An operator on a moving platform needs a handhold beside the control desk. It goes on the outer face of the desk's 3 mm side plate. From the plate's lower corner nearest the operator, the edge rises 106 mm, then slopes away to a point 135 mm back and 206 mm up. A 48 mm rail can pass in front, its centre 72 mm toward the operator from that corner and 131 mm up, sinking to 118 mm as the rail slides out, and must not trap fingers. A gloved hand should close round the handhold and may pull with 1 kN. Weather and sweat attack it. Four per machine, 160 a year.

A bent tube gives a smooth grip and needs no separate brackets. I use 21.3 × 2 mm, which a gloved hand closes round. About 320 mm of tube is free between the welds. Taken as a straight beam on two rests, with the 1 kN pull at its middle, it sees 80 N·m, or 149 MPa; mild steel yields at 235 MPa.

The tube is a flat loop, open at the back, with two 45 mm bends. Its lower leg lies on the side plate for about 70 mm, where it can be welded along its length. The upper leg comes straight down onto the plate 110 mm behind its front edge and ends about 30 mm below the sloping edge, so it is welded along both sides too. A leg that only followed the sloping edge, with its centre line 3.5 mm outside, would not touch the plate, and a weld would have to bridge a gap of 0.6 mm and more.

Between them the upper bend turns through 165° and stands clear of the sloping edge by about 70 mm at most, and that is where the fingers go. Some 160 mm of the tube has 25 mm of room or more. Along the inside of the bend that is still 135 mm, and a gloved hand takes about 100 mm. A lower bend of 65° would leave 30 mm at most, and 25 mm over only some 45 mm of tube, which takes two gloved fingers and not a hand. The front length leans back as it rises, which keeps at least 31 mm between it and the passing rail.

All bends lie in one plane and have one radius, so a single tool setting makes both left and right handholds. The ends stay open for plugs.

CAD program (build123d, mm):

```python
"""Desk grab.

x points away from the operator and y up; the side plate's lower corner nearest the operator lies at (885, 844). The tube's centre line lies in z = 0."""

from build123d import *

GRAB_TUBE, GRAB_R, GRAB_LINE = (21.3, 2), 45, [(995, 1001), (995, 1378), (860, 885), (955, 860)]  # the top rail passes it with room for fingers; the second corner, where two straights would meet, lies far above its bend


def tube_section(d, wall, plane=Plane.XY):
    with BuildSketch(plane) as section:
        Circle(d / 2)
        if wall:
            Circle(d / 2 - wall, mode=Mode.SUBTRACT)
    return section.sketch


def bent_tube(line, radius, d, wall=0):
    """Sweeps a tube or rod along line, with bends of that centre-line radius."""
    with BuildLine() as path:
        FilletPolyline(*line, radius=radius)
    start = Plane(origin=Vector(line[0]), z_dir=Vector(line[1]) - Vector(line[0]))
    sweep(tube_section(d, wall, start), path.wire())


with BuildPart() as grab:
    bent_tube(GRAB_LINE, GRAB_R, *GRAB_TUBE)

result = grab.part
```
